In a dynamic probing rig a 63.5 kg hammer, 140 mm across, falls 750 mm onto this part, which passes the blow down to the rods. It slides in a bronze bush, 50.04 mm inside once pressed in, through a 60 mm thick crosshead. A polyurethane ring, 115 mm outside, 68 mm inside and 75 mm high, stands on the crosshead and catches the part when no rod is beneath. At rest the hammer's face is 115 mm above the crosshead's top, and the part's foot 60 mm below its underside. The foot carries a cap with a 34.8 mm spigot, 18 mm long, and a central M16 screw. Guide bars leave 140 mm for it above. Outdoors, 40 a year.

The hammer arrives at 3.8 m/s with 467 J. The first shock wave in a 50 mm steel shank is then about 140 MPa, thousands of times over, so the part is one turned piece of 42CrMo4 with its struck face hardened against mushrooming.

The positions add up to a length of 60 + 60 + 115 = 235 mm. The 49.9 mm shank runs with about 0.14 mm play in the bush. The head is 116 mm across, so it covers the whole 115 mm ring, and 40 mm thick.

Where shank meets head, the diameter grows in two tapers over the last 16 mm. That softens the step where a crack would start, and still fits inside the ring's 68 mm hole. The top edge is bevelled to a 90 mm face, which keeps the blow near the axis.

In the foot, a 35 mm recess 19 mm deep centres the cap's spigot, with an M16 thread beyond it. The finish is blackening.

The model, in build123d:

```python
"""Anvil. z runs up from its foot, which at rest lies 60 mm below the crosshead's underside."""

from build123d import *

X, Y, Z = Vector(1, 0, 0), Vector(0, 1, 0), Vector(0, 0, 1)
CUT = Mode.SUBTRACT
G38, G34, G1 = 16.66, 26.44, 33.25  # ISO 228 pipe threads G3/8, G3/4 and G1
PITCH = {5: 0.8, 6: 1, 8: 1.25, 10: 1.5, 12: 1.75, 16: 2, 20: 2.5, 22: 1.5, 27: 3, 36: 2, G38: 1.337, G34: 1.814, G1: 2.309}
TAP_DRILL = {5: 4.2, 6: 5, 8: 6.8, 10: 8.5, 12: 10.2, 16: 14, 20: 17.5, 36: 34, G38: 15.25, G34: 24.75, G1: 31}
CROSSHEAD_Z = 290
CROSSHEAD = (144, 350, 60)
ANVIL_SHANK = 50
ANVIL_FLOAT = 60
BUFFER_H = 75
CAP_SPIGOT = (35, 18)
HAMMER_Z = 465


def outline(points, plane=Plane.XY):
    """A closed outline; a third number rounds that corner."""
    with BuildSketch(plane) as sketch:
        Polygon(*[p[:2] for p in points], align=None)
        for p in points:
            if len(p) > 2 and p[2]:
                fillet(sketch.vertices().sort_by_distance((p[0], p[1], 0))[0], p[2])
    return sketch.sketch


def lathe(profile, mode=Mode.ADD):
    """A profile in (radius, z), revolved about z."""
    revolve(outline(profile, Plane.XZ), Axis.Z, mode=mode)


def rounds(d, start, end, places=((0, 0),), axis="z", mode=Mode.ADD):
    """Circles at places in the two other coordinates, extruded along an axis."""
    plane, way = {"x": (Plane.YZ.offset(start), X), "y": (Plane.XZ.offset(-start), Y), "z": (Plane.XY.offset(start), Z)}[axis]
    with BuildSketch(plane) as sketch:
        with Locations(*[tuple(p[:2]) for p in places]):
            Circle(d / 2)
    extrude(sketch.sketch, end - start, dir=way, mode=mode)


def holes(d, start, end, places=((0, 0),), axis="z"):
    rounds(d, start, end, places, axis, CUT)


def tapped(d, start, end, places=((0, 0),), axis="z"):
    """Blind threads, drilled three pitches deeper than they are tapped."""
    holes(d, start, end, places, axis)
    holes(TAP_DRILL[d], start, end + 3 * PITCH[d] * (1 if end > start else -1), places, axis)


r, neck, top = ANVIL_SHANK / 2 - 0.05, ANVIL_FLOAT + CROSSHEAD[2] + BUFFER_H, HAMMER_Z - CROSSHEAD_Z + ANVIL_FLOAT
with BuildPart() as p:
    lathe([(0, 0), (r - 1, 0), (r, 1), (r, neck - 16), (r + 2, neck - 5), (r + 7, neck), (57, neck), (58, neck + 1), (58, top - 6), (45, top), (0, top)])
    holes(CAP_SPIGOT[0], 0, CAP_SPIGOT[1] + 1)
    tapped(16, 0, CAP_SPIGOT[1] + 31)

result = p.part
```
